- Gives the first segment of a robotic finger its rounded, gripping palm side. 200 a year; students' hands, indoors.
- Datum: near hinge axis; y along the finger, z to the palm side. The far hinge is at y = 40.
- It sits on a bone 14 mm wide whose front is at z = 8.2 from y = 9.5 on, and at z = 5.5 over the hinge. The bone's front edges are bevelled by 1.6 mm, and it has a 6 mm groove along its middle, floor at z = 3.6.
- A strap round the bone's back ends at z = -2.9, with 1.75 mm pilot holes at x = ±9.3, y = 20.5.
- Two lines at x = ±5 bow outward near the hinge as it bends 90 degrees.
- A closed rubber band, 5 x 1 mm, must lie lengthwise on the gripping face and carry on over the far hinge, where the next segment has a 5.6 mm slot.
- The far hinge bends 90 degrees too, and the next segment's pad then folds up against the end of this one.
- The hinge screw stays reachable from the side.
- Neighbouring fingers leave 25 mm of width.

The pad has to hold a band on its face without weakening the bone. It is ABS, filament printed standing on its skirts with the round side up, so the gripping face is free of support marks.

It is a half barrel of 12 mm radius with its flanks cut flat to 23 mm, which leaves room beside the next finger. The inside clears the bone's sides by 0.2 mm and bears on its front.

A 5.6 mm spine joins the two halves. The band goes round it, with its return run in the bone's groove, and stands 0.8 mm proud of the pad on either side of it. Past the pad's end the spine narrows to 5 mm and runs into the next segment's slot, so the band bridges the hinge.

Two slits 1.6 mm wide let the lines bow out. Side windows of 5.4 mm reach the hinge screw and its nut. Two 2.2 x 13 screws pass through the pad into the strap and draw both tight on the bone. The walls beside their holes are under 1 mm, so they must not be overtightened.

The model, in OpenSCAD:

```openscad
// Long first pad.

$fn = 96;

FIT = 0.3;  // play of printed running and sliding fits
LONG_FIRST = 40;
BONE_W = 14;
BONE_FRONT = 8.2;
BONE_BEVEL = 1.6;
KNUCKLE_R = 5.5;
SLOT_W = 5.6;
HEEL_L = 4.5;
GROOVE_FLOOR = 3.6;
FIRST_LUG_FROM = 8.5;
LINE_D = 0.8;
LINE_X = 5;
LUG_W = 1.6;
GRIP_T = 1;
PAD_AXIS = 0.5;
PAD_PLAY = 0.2;
FIRST_PAD_R = 12;
FIRST_PAD_NOSE_R = 9.4;
FIRST_PAD_DOME = 8;
FIRST_PAD_SETBACK = 9.5;
FIRST_PAD_SKIRT = 2.5;
FIRST_PAD_W = 23;  // over its two flat flanks
FIRST_PAD_CROWN = 13;
PAD_EDGE_R = 3.5;
HINGE_WINDOW = 5.4;
SPINE_FROM = 12;
SPINE_NOSE = 2.8;
SPINE_END_T = 1.8;
SPINE_EDGE_R = 0.9;
NOSE_W = SLOT_W - 2 * FIT;  // the nose of a spine runs in the next segment's slot
PAD_SCREW_X = 9.3;
PAD_SCREW_SEAT = 4;
PAD_SCREW_SETBACK = 19.5;
CLEAR_22 = 2.5;
HEAD_ROOM_M2 = 4.6;
eps = 0.001;

length = LONG_FIRST;
end = length - FIRST_PAD_SETBACK;
screw_y = length - PAD_SCREW_SETBACK;

module bone_section(play) {
    half = BONE_W / 2 + play;
    front = BONE_FRONT;
    polygon([
        [-half, -20], [half, -20],
        [half, front - BONE_BEVEL + play],
        [half - BONE_BEVEL - play, front + play],
        [-half + BONE_BEVEL + play, front + play],
        [-half, front - BONE_BEVEL + play]
    ]);
}

// The middle of a pad, seen from the side: the grip band is stretched round it.
// Its nose carries the band on over the next hinge.
module pad_spine(length, radius, crown, setback) {
    low = GROOVE_FLOOR + GRIP_T + PAD_PLAY;
    high = PAD_AXIS + radius - GRIP_T / 2;
    nose = length + SPINE_NOSE;
    offset(r = SPINE_EDGE_R) offset(delta = -SPINE_EDGE_R)
        polygon([
            [SPINE_FROM, low], [nose, low], [nose, low + SPINE_END_T],
            [length - setback - GRIP_T, high], [crown, high],
            [SPINE_FROM, low + SPINE_END_T]
        ]);
}

module first_spine(length) {
    pad_spine(length, FIRST_PAD_R, FIRST_PAD_CROWN, FIRST_PAD_SETBACK);
}

// Half the outline of a pad, seen from the palm side.
module pad_plan(radius, nose, dome, end) {
    rise = dome + HEEL_L;
    arc_r = (pow(radius - nose, 2) + pow(rise, 2)) / (2 * (radius - nose));
    sweep = asin(rise / arc_r);
    steps = 24;
    polygon(concat(
        [[0, end], [0, -HEEL_L], [nose, -HEEL_L]],
        [for (i = [1 : steps]) let (a = -sweep * (1 - i / steps))
            [radius - arc_r + arc_r * cos(a), dome + arc_r * sin(a)]],
        [for (i = [0 : steps]) let (a = 90 * i / steps)
            [radius - PAD_EDGE_R + PAD_EDGE_R * cos(a), end - PAD_EDGE_R + PAD_EDGE_R * sin(a)]]
    ));
}

// Half round on the palm side, with straight skirts down the sides of the bone.
module pad_barrel(radius, nose, dome, end, skirt, width) {
    difference() {
        intersection() {
            union() {
                translate([0, 0, PAD_AXIS]) rotate([90, 0, 180])
                    rotate_extrude($fn = 192) pad_plan(radius, nose, dome, end);
                translate([0, 0, -skirt - 1]) linear_extrude(skirt + 1 + PAD_AXIS) {
                    pad_plan(radius, nose, dome, end);
                    mirror([1, 0]) pad_plan(radius, nose, dome, end);
                }
            }
            // flat flanks, and the edge of the skirts
            translate([-width / 2, -2 * end, -skirt])
                cube([width, 4 * end, 3 * radius]);
        }
        // a window on each side for the hinge screw and its nut; in a short skirt it opens to the edge
        rotate([90, 0, 90]) linear_extrude(2 * radius + 2, center = true) {
            circle(d = HINGE_WINDOW);
            if (skirt < HINGE_WINDOW / 2)
                translate([-HINGE_WINDOW / 2, -skirt - 1])
                    square([HINGE_WINDOW, skirt + 1]);
        }
    }
}

// The spine joins the two halves of a pad; past their end it is narrower.
module spine_and_nose(length, end) {
    rotate([90, 0, 90]) {
        linear_extrude(SLOT_W + 2 * eps, center = true)
            intersection() {
                first_spine(length);
                square(2 * end, center = true);
            }
        linear_extrude(NOSE_W, center = true) first_spine(length);
    }
}

difference() {
    pad_barrel(FIRST_PAD_R, FIRST_PAD_NOSE_R, FIRST_PAD_DOME, end, FIRST_PAD_SKIRT, FIRST_PAD_W);

    // room for the bone
    translate([0, FIRST_LUG_FROM - 1 + length, -PAD_PLAY]) rotate([90, 0, 0])
        linear_extrude(length) bone_section(PAD_PLAY);

    // lower over the fork
    translate([-BONE_W / 2 - PAD_PLAY, -FIRST_LUG_FROM, KNUCKLE_R + PAD_PLAY - FIRST_PAD_R])
        cube([BONE_W + 2 * PAD_PLAY, 2 * FIRST_LUG_FROM, FIRST_PAD_R]);

    // two slits, in which the tendon bows out as the knuckle bends
    linear_extrude(2 * FIRST_PAD_R) {
        for (x = [-LINE_X, LINE_X])
            hull()
                for (s = [-1, 1])
                    translate([x, s * (FIRST_LUG_FROM + LINE_D / 2)]) circle(d = LUG_W);
        translate([-LINE_X, -HEEL_L - 1]) square([2 * LINE_X, HEEL_L + 1]);
    }

    cube([SLOT_W, 3 * length, 3 * FIRST_PAD_R], center = true);

    for (x = [-PAD_SCREW_X, PAD_SCREW_X])
        translate([x, screw_y, 0]) {
            translate([0, 0, -FIRST_PAD_SKIRT - 1])
                cylinder(d = CLEAR_22, h = FIRST_PAD_R + FIRST_PAD_SKIRT + 1);
            translate([0, 0, PAD_SCREW_SEAT])
                cylinder(d = HEAD_ROOM_M2, h = FIRST_PAD_R - PAD_SCREW_SEAT);
        }
}
spine_and_nose(length, end);
```
